Design the roof of a premium benchtop imager, 100 a year without steel moulds, wiped with ethanol. It is 478 mm wide and runs from x -144.5 to 167.5 (x back, y left from the housing's centre; depths from its outer face), with R25 rear corners; it meets a cast front with M4 screws (-133.5, -200/80/200) and a 226 mm wide, 9 mm deep recess, centred on y -59, that runs on to x 10, posts with M5 tie rods (152.5, ±224) at depth 12, 2 mm panels 7.5 mm inside the outline up to depth 8.5, and a door-rail beam with M4 screws (19, 14/170) at depth 15. Hands enter from y -141 to 23, forward of x -6, where a door slides left at depth 22 and shuts with its end at y -145 against a 6 x 3 mm magnet (x -40) and a 6 x 20 mm reed switch (x -100), both at depth 28.5.

Silicone moulds are affordable at 100 a year and give the rounded recess and the hanging jamb in one piece, so I cast the roof in polyurethane and paint it. Brass inserts, cast in, carry the M4 and M5 threads.

The middle is 6 mm thick inside a rim 24 mm wide and 12 mm thick. The inserts in the rim are 8 mm long, so they need its thickness and still have 4 mm above them. Two 16 mm bosses bring the beam's seats down to depth 15.

The recess leaves only 3 mm of the 12, so beside the opening I add 9 mm underneath. That ends 1 mm above the sliding door. A jamb 10 mm thick reaches down to depth 35 and stops the door. Its magnet sits 0.2 mm below the surface, so the jamb takes the knock. The switch is longer than the jamb is thick and passes through it.

Grooves 2.5 mm wide and 4 mm deep take the panels, with 0.5 mm to spare above them.

The model, in build123d:

```python
"""Top. x and y are the brief's; z runs up from the bench, so the outer face is at z = 347 and a depth is 347 - z."""

from functools import cache
from build123d import *

WIDTH, DEPTH, HEIGHT = 478, 335, 347
SIDE_Y, REAR_X, FRONT_X = WIDTH / 2, DEPTH / 2, -DEPTH / 2
FOOT_H = 12
PAD_T = 2
BASE_Z, BASE_T, TOP_T = FOOT_H + PAD_T, 10, 12
FLOOR_Z, TOP_Z, SEAM_X = BASE_Z + BASE_T, HEIGHT - TOP_T, FRONT_X + 23
SHOULDER_R, CORNER_R, EDGE_R, WALL, RIM = 22, 25, 4, 6, 24
POST = 31.5
TIE_IN = 15
COVE_R, COVE_END, COVE_FRONT, COVE_Z = 4, 26, 18, (18.5, 341)
PANEL_IN = 7.5
PANEL_LAP = 3.5
GROOVE_W = 2.5
GROOVE_DEEP = 4
PANEL_X, PANEL_Y = (SEAM_X - PANEL_LAP, REAR_X - POST + PANEL_LAP), SIDE_Y - POST + PANEL_LAP
PANEL_Z = FLOOR_Z - GROOVE_DEEP
TIES = [(REAR_X - TIE_IN, s * (SIDE_Y - TIE_IN)) for s in (-1, 1)]
INSERT_L = 8
LUG_X = SEAM_X + 11
TOP_LUGS = [(LUG_X, y) for y in (-200, 80, 200)]
BAY_Y, BAY_W, BAY_DEEP, BAY_Z, BAY_END, BAY_R = -59, 226, 9, 40, 10, 12
BAY_X = FRONT_X + BAY_DEEP
DOOR_Z = 325
OPENING = 164
WELL_X = -6
DOOR_TRAVEL = 166
DOOR_GAP = 1
DOOR_LAP = 4
DOOR_TAIL = 8
CHEEK = 14
OPENING_Y = (BAY_Y - OPENING / 2, BAY_Y + OPENING / 2)
DOOR_Y = (OPENING_Y[0] - DOOR_LAP, OPENING_Y[1] + DOOR_TAIL)
JAMB_Y = OPENING_Y[0] - CHEEK
RIB_H = 13
CATCH_X = -40
REED_X = -100
CATCH_Z = DOOR_Z - 6.5
REED_D = 6
BEAM_X = 3
BEAM_Z = 332
BEAM_BOSS_D = 16
HANGER_L = 44
GUIDE_Y = DOOR_Y[1] - HANGER_L / 2
BEAM_Y, BEAM_HOLES = GUIDE_Y + DOOR_TRAVEL / 2, [(16, y) for y in (-78, 78)]
BEAM_BOSSES = [(BEAM_X + x, BEAM_Y + y) for x, y in BEAM_HOLES]
MAGNET_D = 6
MAGNET_H = 3
CATCH_GAP = 0.2
GLUE_PLAY = 0.2
ON = (Align.CENTER, Align.CENTER, Align.MIN)
FLIP = Rot(180, 0, 0)
TO_Y = Rot(-90, 0, 0)


def span(x, y, z):
    """A box between pairs of limits."""
    return Solid.make_box(x[1] - x[0], y[1] - y[0], z[1] - z[0], Plane((x[0], y[0], z[0])))


def at(z, points):
    return [Pos(x, y, z) for x, y, *_ in points]


def bore(d, depth):
    """A flat-bottomed hole along -z."""
    return Solid.make_cylinder(d / 2, depth, Plane(FLIP))


def cut(tool, places):
    """Takes the tool out of the part that is being built, at each place."""
    add([place * tool for place in places], mode=Mode.SUBTRACT)


@cache
def housing():
    """The outer body that front, top, base and posts share: bay, and a cove and a groove round each panel."""
    with BuildPart() as bay:
        add(span((FRONT_X - 20, BAY_END), (BAY_Y - BAY_W / 2, BAY_Y + BAY_W / 2), (BAY_Z, HEIGHT + 20)))
        with BuildSketch(Plane.XZ) as floor:
            with Locations((BAY_X, HEIGHT - BAY_DEEP)):
                Rectangle(DEPTH, HEIGHT, align=(Align.MIN, Align.MAX))
            fillet(floor.vertices().group_by(Axis.X)[0].sort_by(Axis.Y)[-1], SHOULDER_R - BAY_DEEP)
        extrude(amount=WIDTH, both=True, mode=Mode.SUBTRACT)
        fillet(bay.edges().filter_by(Axis.X).group_by(Axis.Z)[0] + bay.edges().filter_by(Axis.Z).group_by(Axis.X)[-1], BAY_R)
        fillet(bay.edges().filter_by(Axis.Y).group_by(Axis.Z)[0].sort_by(Axis.X)[-1], COVE_R)
    with BuildPart() as coves:
        add(span((FRONT_X + COVE_FRONT, REAR_X - COVE_END), (SIDE_Y - COVE_R, SIDE_Y + 4 * COVE_R), COVE_Z))
        mirror(about=Plane.XZ)
        add(span((REAR_X - COVE_R, REAR_X + 4 * COVE_R), (COVE_END - SIDE_Y, SIDE_Y - COVE_END), COVE_Z))
        add([s.fillet(COVE_R, s.edges()) for s in coves.solids()], mode=Mode.REPLACE)
    with BuildPart() as body:
        add(span((FRONT_X, REAR_X), (-SIDE_Y, SIDE_Y), (BASE_Z, HEIGHT)))
        fillet(body.edges().filter_by(Axis.Z).group_by(Axis.X)[-1], CORNER_R)
        fillet(body.edges().filter_by(Axis.Y).group_by(Axis.X)[0].sort_by(Axis.Z)[-1], SHOULDER_R)
        fillet(body.faces().sort_by(Axis.Z)[0].edges() + body.edges().filter_by(Axis.Z).group_by(Axis.X)[0], EDGE_R)
        add(bay.part, mode=Mode.SUBTRACT)
        fillet(body.edges(Select.NEW), 3)
        add(coves.part, mode=Mode.SUBTRACT)
        with BuildSketch(Plane.XY.offset(PANEL_Z)):
            with Locations([(sum(PANEL_X) / 2, s * (SIDE_Y - PANEL_IN)) for s in (-1, 1)]):
                SlotCenterToCenter(PANEL_X[1] - PANEL_X[0], GROOVE_W)
            with Locations((REAR_X - PANEL_IN, 0)):
                SlotCenterToCenter(2 * PANEL_Y, GROOVE_W, rotation=90)
        extrude(amount=TOP_Z + GROOVE_DEEP - PANEL_Z, mode=Mode.SUBTRACT)
    return body.part


TOP_INSERTS = [(4, TOP_Z, TOP_LUGS), (4, BEAM_Z, BEAM_BOSSES), (5, TOP_Z, TIES)]

with BuildPart() as top:
    add(housing() & span((SEAM_X, REAR_X), (-WIDTH, WIDTH), (TOP_Z, HEIGHT)))
    with BuildSketch(Plane.XY.offset(TOP_Z)) as hollow:
        with Locations(((SEAM_X + REAR_X) / 2, 0)):
            Rectangle(REAR_X - SEAM_X - 2 * RIM, WIDTH - 2 * RIM)
        with Locations((BAY_END + WALL, BAY_Y)):
            Rectangle(DEPTH, BAY_W + 2 * WALL, align=(Align.MAX, Align.CENTER), mode=Mode.SUBTRACT)
        fillet(hollow.vertices(), 10)
    extrude(amount=TOP_T - WALL, mode=Mode.SUBTRACT)
    # The door's well: the door passes under its cheeks, and shuts on a jamb with catch and switch
    well = (SEAM_X, BEAM_X - DOOR_GAP)
    add(span(well, (JAMB_Y, OPENING_Y[1] + CHEEK), (DOOR_Z + DOOR_GAP, TOP_Z)))
    add(span(well, (JAMB_Y, DOOR_Y[0]), (DOOR_Z - RIB_H, TOP_Z)))
    add(span((SEAM_X, WELL_X), OPENING_Y, (DOOR_Z, HEIGHT)), mode=Mode.SUBTRACT)
    fillet(top.edges(Select.LAST).group_by(Axis.Z)[-1], 2)
    cut(bore(MAGNET_D + GLUE_PLAY, MAGNET_H + CATCH_GAP), [Pos(CATCH_X, DOOR_Y[0], CATCH_Z) * TO_Y])
    cut(bore(REED_D + GLUE_PLAY, CHEEK), [Pos(REED_X, DOOR_Y[0], CATCH_Z) * TO_Y])
    with Locations(at(BEAM_Z, BEAM_BOSSES)):
        Cylinder(BEAM_BOSS_D / 2, HEIGHT - WALL - BEAM_Z, align=ON)
    for size, z, places in TOP_INSERTS:
        cut(bore(size + 2, INSERT_L), at(z + INSERT_L, places))

result = top.part
```
